- Sits at the bottom of an aluminium centrifuge bucket, so that a glass or plastic tube doesn't rest on metal.
- Datum: the middle of the bucket's drilled floor, a cone of 140 degrees.
- Socket around it: 13.5 mm across, up to 5.3 mm above the datum. Above that the bore widens to 14 mm and must stay free for the tube.
- Tube: round-ended, 13 mm across at most. Its lowest point must rest 1.8 mm above the datum.
- Pressed by up to 740 N when the rotor runs.
- It must stay in when the bucket is tipped out, but come out for washing without damage. Meets detergent, 70% ethanol and steam at 121 C.
- 2,400 a year.

Steam at 121 C and ethanol point to EPDM. Its mould has two halves that part at the lip, which keeps the flash off the seat.

Its underside copies the 140 degree floor, so the rubber is backed everywhere and isn't bent when the tube presses on it. The seat is a shallow cup of 6.5 mm radius, matching the largest tube's end; at 3.5 mm deep it doesn't reach the tube's widest part and so doesn't grip it. Over the cup's opening, 740 N comes to about 7 MPa.

The outside is 13.7 mm, 0.2 mm over the socket, which holds the cushion in when the bucket is tipped. The top ends level with the socket and leaves the bore free.

A 1.5 mm hole through the middle lets air out as the cushion goes in, and takes a hook to pull it out again.

The model, in FreeCAD:

```python
"""Cushion. Origin: on the axis of the pins that the bucket swings on, 55.3 mm above the middle of its drilled floor; Z points to its mouth."""

from math import radians, tan
import FreeCAD as App
import Part
from FreeCAD import Vector

RATED_R = 105  # rotor axis to the tube's seat in a level bucket: 1,878 x g at 4,000 rpm
PIVOT_R = 51.5
SOCKET_D, POINT_ANGLE = 13.5, 140  # the drilled end of the reamed bore, which grips the cushion
CUSHION_T, CUSHION_GRIP, CUSHION_VENT = 1.8, 0.2, 1.5  # under the tube; over the socket; hole for air and a hook
SEAT_R, SEAT_H = 6.5, 3.5  # for the round end of a 13x75 tube
SEAT_Z = PIVOT_R - RATED_R
FLOOR_Z, SOCKET_Z = SEAT_Z - CUSHION_T, SEAT_Z + SEAT_H


def floor_z(radius):
    """Height of a bucket's drilled floor, at this radius."""
    return FLOOR_Z + radius / tan(radians(POINT_ANGLE / 2))


vent, rim = CUSHION_VENT / 2, (SOCKET_D + CUSHION_GRIP) / 2
profile = Part.makePolygon([
    Vector(vent, 0, floor_z(vent)),
    Vector(rim, 0, floor_z(rim)),
    Vector(rim, 0, SOCKET_Z),
    Vector(vent, 0, SOCKET_Z),
    Vector(vent, 0, floor_z(vent)),
])
cushion = Part.Face(profile).revolve(Vector(0, 0, 0), Vector(0, 0, 1), 360)
cushion = cushion.cut(Part.makeSphere(SEAT_R, Vector(0, 0, SEAT_Z + SEAT_R)))

result = cushion
Part.show(result)
```
